Rear wall, roof and front of the housing on a shuttle launcher's head. Datum: the base plate's top on the pan axis; x forward, y left.

- It drops on from above, over the finished frame.
- Frame deck: top at z 222, M3 threads at (−36, ±54).
- Base plate, front: face at x 89, leaning back 8.5°, M4 nuts at y ±74, z −16. Rear: face at x −202.5, M3 threads at y ±21, z 2.
- Side covers join it on planes at y ±99 (z −45), leaning in 2°.
- On top, at z 228: a collar 128 mm square, centred at x −70.
- Feed and launcher need it open from x −129 forward, within y ±47.
- Control panel, 52 × 96 mm, outside the rear at z 45: screws y ±21, z 2 and 88; fittings within 30 × 82. Tugs on its plug must not strain the housing.
- Warm air leaves at the upper rear.
- 2,000 a year.

The side covers close the housing, so this piece carries only rear, roof and front. I mould it upright in ABS with a 3 mm wall. One slide from behind forms the vents and the panel's openings.

The opening for feed and launcher runs through the roof and down the front, which leaves a strip of front wall on each side. Their feet would be loose, so each is screwed to the base. The screw holes there are forks, open at the lower edge, because the shell comes down from above. Two short pads under the roof stand on the deck at its threads.

At the rear the panel's lower screws pass the wall and go into the base plate's threads, so a tug on the plug goes into that plate.

Ten slots, 4.5 by 26 mm, in the sloping upper rear let warm air out. The collar covers the rear edge of the roof opening and most of its sides.

CAD program (build123d, mm):

```python
"""Shell. Rear wall, roof and front wall in one; the side covers close it."""

import functools
import math
from build123d import *

def sin(angle):
    return math.sin(math.radians(angle))


def cos(angle):
    return math.cos(math.radians(angle))


def tan(angle):
    return math.tan(math.radians(angle))


CLEAR = {3: 3.4, 4: 4.5, 5: 5.5, 6: 6.6}  # clearance holes
WALL, EDGE_R, CROWN_R = 3, 10, 50
SKIRT_Z, SILL_Z, ROOF_Z, SILL_STEP = -45, -23, 228, (-135, -83)
REAR_X, REAR_LEAN, SHOULDER_Z, REAR_SLOPE = -207, 1.8, 113, 27
SHOULDER_X = REAR_X + (SHOULDER_Z - SKIRT_Z) * tan(REAR_LEAN)
FRONT = ((21, ROOF_Z), (77, 84), (93, SILL_Z))  # the front's outline, x and z
FRONT_LEAN = math.degrees(math.atan((FRONT[2][0] - FRONT[1][0]) / (FRONT[1][1] - SILL_Z)))
HALF_W, SIDE_LEAN, REAR_HALF_W, SEAM = 110, 2, 80, 11  # the seam lies so far inside the side
FLARE, FLARE_H = 4.5, 28
BROW_Z, BROW_H, BROW_END = 213, 3, -125  # a step round the top of the rear slope; it carries on the upper rim of a sunk field in each side cover
MOUTH, MOUTH_X = 47, -129  # half the width of the opening in front and roof, and its rear end
VENT_Y, VENT_PITCH, VENT_W, VENT_Z, VENT_H, VENTS = 18, 9.5, 4.5, 182, 26, 5
PANEL_Z = 45
PANEL_SCREWS = (42, 86)
ROOF_SCREWS = [(-36, 54), (-36, -54)]
SILL_SCREW_Y, SILL_SCREW_UP = 74, 7.5  # a screw holds the foot of each front wall on the base
DECK_Z = 222
UP = (0, 0, 1)
AFT = (-1, 0, 0)
LEFT = (0, 1, 0)


def across(y):
    """The x-z plane at y; what is drawn on it grows toward -y."""
    return Plane.XZ.offset(-y)


def outline(points, radius=0):
    """A polygon with its corners rounded; a third number gives a corner its own radius."""
    with BuildSketch(mode=Mode.PRIVATE) as sketch:
        with BuildLine():
            Polyline([p[:2] for p in points], close=True)
        make_face()
        for point in points:
            if corner := point[2] if len(point) > 2 else radius:
                fillet(sketch.vertices().sort_by_distance((*point[:2], 0))[0], corner)
    face = sketch.face()
    return face if face.normal_at().Z > 0 else -face


def slab(plane, face, height, draft=0):
    """A face on a plane, extruded along its normal (or against it); draft makes it narrower as it goes."""
    if not draft:
        return Solid.extrude(plane * face, plane.z_dir * height)
    far = face.outer_wire().offset_2d(-abs(height) * tan(draft), Kind.INTERSECTION)
    return Solid.make_loft([plane * face.outer_wire(), plane.offset(height) * far], ruled=True)


def peg(at, way, d, height, draft=0):
    plane = Plane(at, z_dir=way)
    return Solid.make_cone(d / 2, d / 2 - height * tan(draft), height, plane) if draft else Solid.make_cylinder(d / 2, height, plane)


def cut(*solids):
    add(list(solids), mode=Mode.SUBTRACT)


def oblong(x0, x1, y0, y1, radius=0):
    return outline([(x0, y0), (x1, y0), (x1, y1), (x0, y1)], radius)


def side_plane(s, inset=0):
    """The plane of the left (1) or right (-1) side, facing out."""
    return Plane((0, s * HALF_W, SKIRT_Z), x_dir=(-s, 0, 0), z_dir=(0, s * cos(SIDE_LEAN), sin(SIDE_LEAN))).offset(-inset)


def rear_x(z):
    return REAR_X + (z - SKIRT_Z) * tan(REAR_LEAN) if z < SHOULDER_Z else SHOULDER_X + (z - SHOULDER_Z) * tan(REAR_SLOPE)


def front_x(z):
    return FRONT[2][0] - (z - SILL_Z) * tan(FRONT_LEAN)


@functools.cache
def hull(inset):
    """The housing's rounded, facetted outside, or the room so far inside it. It runs on below the skirt."""
    low = SKIRT_Z - 30
    (x1, z1), (x2, z2) = FRONT[1:]
    with BuildPart() as core:
        with BuildSketch(Plane.XZ):
            add(outline([(rear_x(low), low), (x2 + (x2 - x1) * (z2 - low) / (z1 - z2), low), (x1, z1), (*FRONT[0], CROWN_R), (rear_x(ROOF_Z), ROOF_Z), (SHOULDER_X, SHOULDER_Z)]))
            offset(amount=-EDGE_R, kind=Kind.INTERSECTION)
        extrude(amount=HALF_W + 10, both=True)
        for s in (1, -1):
            split(bisect_by=side_plane(s, EDGE_R), keep=Keep.BOTTOM)
            for lean in (REAR_LEAN, REAR_SLOPE):  # the rear corners are cut at 45 degrees
                split(bisect_by=Plane((SHOULDER_X, s * REAR_HALF_W, SHOULDER_Z), z_dir=(-1, s, tan(lean) + tan(SIDE_LEAN))).offset(-EDGE_R), keep=Keep.BOTTOM)
        offset(amount=EDGE_R - inset, kind=Kind.ARC)
    return core.solid()


def flare(inset):
    """The skirt that stands out at the foot of the rear wall."""
    top = SKIRT_Z + FLARE_H
    lean = (FLARE + FLARE_H * tan(REAR_LEAN)) / FLARE_H
    with BuildPart() as skirt:
        with Locations((REAR_X, 0, SKIRT_Z + 10)):
            Box(50, 2 * REAR_HALF_W + 30, 60)
        split(bisect_by=Plane((rear_x(top), 0, top), z_dir=(-1, 0, lean)).offset(-inset), keep=Keep.BOTTOM)
        for s in (1, -1):
            split(bisect_by=Plane((rear_x(top), s * (REAR_HALF_W - 6), top), z_dir=(-1, s * 1.2, 0.35)).offset(-inset), keep=Keep.BOTTOM)
    return skirt.solid()


def trim_skirt():
    """The lower edge: deep at the rear, stepping up to the sill."""
    below = outline([(-260, SKIRT_Z), (SILL_STEP[0], SKIRT_Z), (SILL_STEP[1], SILL_Z), (130, SILL_Z), (130, -120), (-260, -120)])
    cut(slab(across(150), below, 300))


def brow():
    """What the step takes from the rear slope."""
    top = section(hull(0), Plane.XY.offset(BROW_Z + BROW_H), mode=Mode.PRIVATE).face()
    band = slab(Plane.XY.offset(BROW_Z), oblong(REAR_X, BROW_END, -HALF_W, HALF_W), BROW_H)
    return band - Solid.extrude(top, (0, 0, -BROW_H))


@functools.cache
def shell_body(inset):
    with BuildPart() as body:
        add([hull(inset), flare(inset)])
        if not inset:
            cut(brow())
        for s in (1, -1):
            split(bisect_by=side_plane(s, SEAM + 0.1), keep=Keep.BOTTOM)
        split(bisect_by=Plane.XY.offset(SKIRT_Z), keep=Keep.TOP)
    return body.solid()


PANEL_HOLES = [(s * PANEL_SCREWS[0] / 2, t * PANEL_SCREWS[1] / 2) for t in (1, -1) for s in (1, -1)]  # the upper two have nuts, the lower two go into the base
SILL = Plane((front_x(SILL_Z), 0, SILL_Z), x_dir=LEFT, z_dir=(cos(FRONT_LEAN), 0, sin(FRONT_LEAN)))  # the front wall's face, from its lower edge
SILL_SCREWS = [(s * SILL_SCREW_Y, SILL_SCREW_UP) for s in (1, -1)]


def rear_windows():
    """The vents and the openings for the panel, drawn along x from behind."""
    def window(y, z, face, reach=7):
        return slab(Plane.YZ.offset(rear_x(z) + reach), Pos(y, z) * face, -100, -1)

    def box(w, h, r):
        return outline([(-w / 2, -h / 2), (w / 2, -h / 2), (w / 2, h / 2), (-w / 2, h / 2)], r)

    vents = [window(s * (VENT_Y + k * VENT_PITCH), VENT_Z, box(VENT_W - 0.4, VENT_H - 0.4, 1.5), 12) for s in (1, -1) for k in range(VENTS)]
    screws = [peg((rear_x(PANEL_Z) + 7, y, PANEL_Z + z), AFT, CLEAR[3], 100, -1) for y, z in PANEL_HOLES]
    return [*vents, *screws, window(0, PANEL_Z, box(PANEL_SCREWS[0] - 7, PANEL_SCREWS[1] + 2, 13))]


mouth = outline([(MOUTH_X - 5, -MOUTH - 5, 10), (130, -MOUTH - 5), (130, MOUTH + 5), (MOUTH_X - 5, MOUTH + 5, 10)])
neck, deep = CLEAR[4] / 2, SILL_SCREW_UP + 1
fork = outline([(neck + deep * tan(1), -deep), (neck, neck + 0.5, neck - 0.1), (-neck, neck + 0.5, neck - 0.1), (-neck - deep * tan(1), -deep)])
with BuildPart() as shell:
    add(shell_body(0))
    cut(shell_body(WALL))
    trim_skirt()
    for at in ROOF_SCREWS:  # pads that stand on the deck
        add(peg((*at, DECK_Z), UP, 6.4, ROOF_Z - WALL - DECK_Z + 0.2, -2))
        cut(peg((*at, DECK_Z), UP, CLEAR[3], ROOF_Z - DECK_Z, 1))
    with BuildSketch(SILL.offset(1)):  # forks for the sill screws
        with Locations(*SILL_SCREWS):
            add(fork)
    extrude(amount=-WALL - 2, mode=Mode.SUBTRACT)
    cut(slab(Plane.XY.offset(SKIRT_Z), mouth, ROOF_Z - SKIRT_Z + 2, 1), *rear_windows())

result = shell.part
```
